Requirements for the small gear between a tug's wheel motor and its drive wheel:

- Mates with a 40-tooth spur gear, module 2, 20°, 16 wide, at a centre distance of 68. That gear occupies 112 to 128 from the unit's middle.
- Sits on a 12 mm motor shaft that ends at 130, with a 4 × 4 key from 106 to 126.
- The plate that carries the motor has its outer face at 100. A guard's inner face is at 131.5.
- Peak torque 16.8 N m, in both directions, with frequent starts; speed about 146 rpm.
- Must not creep along the shaft.
- Greased, under a guard, indoors.
- 400 a year, four in each vehicle.

A centre distance of 68 at module 2 means 68 teeth together, so this gear has 28. The pitch diameter is 56 and the tip diameter 60.

The teeth are 18 wide, 1 more than the mate at each side, so small errors along the shaft cost no contact. Peak tooth force is 16.8 / 0.028 = 600 N, which bends the teeth by only about 53 MPa. Wear matters more, so I use C45 with induction-hardened teeth.

A hub of 30 × 10 on the motor side fills the space up to 1 short of the plate. It carries an M5 set screw, a quarter turn from the key, which stops the gear creeping.

The blank is turned, then hobbed, broached for the key and tapped; the bore is ground after hardening. The whole gear spans 101 to 129, inside the guard. Each tooth gap is 0.1 wider than nominal, for backlash.

The model, in CadQuery:

```python
"""Pinion. The hub's end face lies on z = 0, which is 101 from the unit's middle; z points away from the middle."""

import math
import cadquery as cq

MODULE = 2
PINION_TEETH = 28
BACKLASH = 0.1
MOTOR_SHAFT = 12
MOTOR_KEY = 4
GEAR_W = 16
PINION_HUB = (30, 10)
EDGE = 0.5


def polar(radius, angle):
    return cq.Vector(radius * math.cos(math.radians(angle)), radius * math.sin(math.radians(angle)))


def tooth_gap(module, teeth, backlash):
    """The outline of one gap of a 20 degree involute gear, centred on +x."""
    pitch, pressure = module * teeth / 2, math.radians(20)
    base, root, tip = pitch * math.cos(pressure), pitch - 1.25 * module, pitch + 1.1 * module
    involute = lambda a: math.tan(a) - a
    half_gap = lambda r: math.degrees((math.pi * module / 2 + backlash) / (2 * pitch) - involute(pressure) + involute(math.acos(min(base / r, 1))))
    low = max(base, root + 0.35 * module)
    radii = [low + (tip - low) * (k / 5) ** 1.5 for k in range(6)]
    flanks = [[polar(r, s * half_gap(r)) for r in radii] for s in (-1, 1)]
    feet = [polar(root, s * 0.45 * half_gap(low)) for s in (-1, 1)]
    edges = [cq.Edge.makeLine(*feet), cq.Edge.makeLine(flanks[0][-1], flanks[1][-1])]
    for flank, foot in zip(flanks, feet):
        spline = cq.Edge.makeSpline(flank)
        edges += [spline, cq.Edge.makeTangentArc(flank[0], spline.tangentAt(0) * -1, foot)]
    return cq.Wire.assembleEdges(edges)


PINION_W = GEAR_W + 2
LENGTH = PINION_HUB[1] + PINION_W
KEYWAY_TO = 7.8  # DIN 6885, for a 4 x 4 key on a 12 mm shaft

hub_r, tip_r, bore_r = PINION_HUB[0] / 2, MODULE * (PINION_TEETH + 2) / 2, MOTOR_SHAFT / 2

blank = (
    cq.Workplane("XZ")
    .polyline([
        (hub_r - EDGE, 0),
        (hub_r, EDGE),
        (hub_r, PINION_HUB[1]),
        (tip_r - EDGE, PINION_HUB[1]),
        (tip_r, PINION_HUB[1] + EDGE),
        (tip_r, LENGTH - EDGE),
        (tip_r - EDGE, LENGTH),
        (bore_r + EDGE, LENGTH),
        (bore_r, LENGTH - EDGE),
        (bore_r, EDGE),
        (bore_r + EDGE, 0),
    ])
    .close()
    .revolve(360, (0, 0, 0), (0, 1, 0))
)

gap = cq.Solid.extrudeLinear(tooth_gap(MODULE, PINION_TEETH, BACKLASH), [], cq.Vector(0, 0, PINION_W))
gaps = (
    cq.Workplane("XY", origin=(0, 0, PINION_HUB[1]))
    .polarArray(0, 180 / PINION_TEETH, 360, PINION_TEETH)
    .eachpoint(lambda loc: gap.moved(loc), useLocalCoordinates=True)
)

keyway = cq.Workplane("XY").box(KEYWAY_TO, MOTOR_KEY, LENGTH, centered=(False, True, False))

screw_hole = (
    cq.Workplane("XZ", origin=(0, -PINION_HUB[0] / 2, PINION_HUB[1] / 2))
    .circle(5 / 2)
    .extrude(-PINION_HUB[0] / 2)
)

result = blank.cut(gaps).cut(keyway).cut(screw_hole)
```
